In a 60 Hz three-phase transformer core, two like yokes (4,000 a year) close the magnetic path across the ends of three legs, at 3 V per turn and up to 110% of that, with low loss and little hum. From the yoke's middle, the legs stand at x 0 and ±140 mm, each 60 mm wide and 130 mm deep, and meet it at z 30 mm; their ends are cut to suit its joints, and the upper yoke is fitted after the coils are on. Clamps press the faces at y ±65 mm, drawn together by two bolts in 10 mm insulating sleeves at x ±140, z 0 mm.

The yoke carries as much flux as an outer leg, so it has the leg's 60 x 130 mm section. With 96% steel that gives 3/(4.44 x 60 x 0.00749) = 1.50 T, and 1.65 T at 110% voltage. Grain-oriented strip 0.27 mm thick keeps the loss low. It is sheared from slit coil and stacked.

The stack has 92 packets of five sheets, in two patterns that alternate, so the sheets next to every joint bridge it. In one pattern the yoke is 220 mm long and the outer legs run past its ends. In the other it is 340 mm long, and the centre leg's point enters a V-notch 60 mm wide and 30 mm deep. The notch's 45° faces let the flux turn from the leg to both sides. Loose packets also allow the upper yoke to be laced in over the coils.

The 10.5 mm bolt holes leave 0.25 mm round each sleeve.

The part in CadQuery (millimetres):

```python
"""Yoke. Origin: its middle; the sheets lie square to y and the windows are above it."""

import cadquery as cq

LEG_W = 60
STACK = 130
LEG_PITCH = 140
LAMINATION = 0.27  # high-permeability strip, 1 W a kg at 1.5 T and 60 Hz
LAP_SHEETS, STACK_FILL = 5, 0.96  # the butt-lap joints change over every five sheets
SLEEVE_HOLE = 10.5
CORE_W = 2 * LEG_PITCH + LEG_W
PACKETS = round(STACK_FILL * STACK / (LAP_SHEETS * LAMINATION))


def packet_middles(first):
    """Every other packet of sheets: in the even ones the outer legs run through the yokes, in the odd ones the centre leg enters their V-notch."""
    return [(0.5 - (k + 0.5) / PACKETS) * STACK for k in range(first, PACKETS, 2)]


outer_legs = (
    cq.Workplane("XY")
    .pushPoints([(x, y) for y in packet_middles(0) for x in (-LEG_PITCH, LEG_PITCH)])
    .box(LEG_W, STACK / PACKETS, LEG_W, combine=False)
)

notch = (
    cq.Workplane("XZ")
    .polyline([(0, 0), (LEG_W / 2, LEG_W / 2), (-LEG_W / 2, LEG_W / 2)])
    .close()
    .extrude(STACK / PACKETS / 2, both=True)
    .val()
)
notches = (
    cq.Workplane("XY")
    .pushPoints([(0, y) for y in packet_middles(1)])
    .eachpoint(lambda loc: notch.moved(loc))
)

sleeve_holes = (
    cq.Workplane("XZ")
    .rarray(2 * LEG_PITCH, 1, 2, 1)
    .circle(SLEEVE_HOLE / 2)
    .extrude(STACK / 2, both=True)
)

result = (
    cq.Workplane("XY")
    .box(CORE_W, STACK, LEG_W)
    .cut(outer_legs)
    .cut(notches)
    .cut(sleeve_holes)
)
```
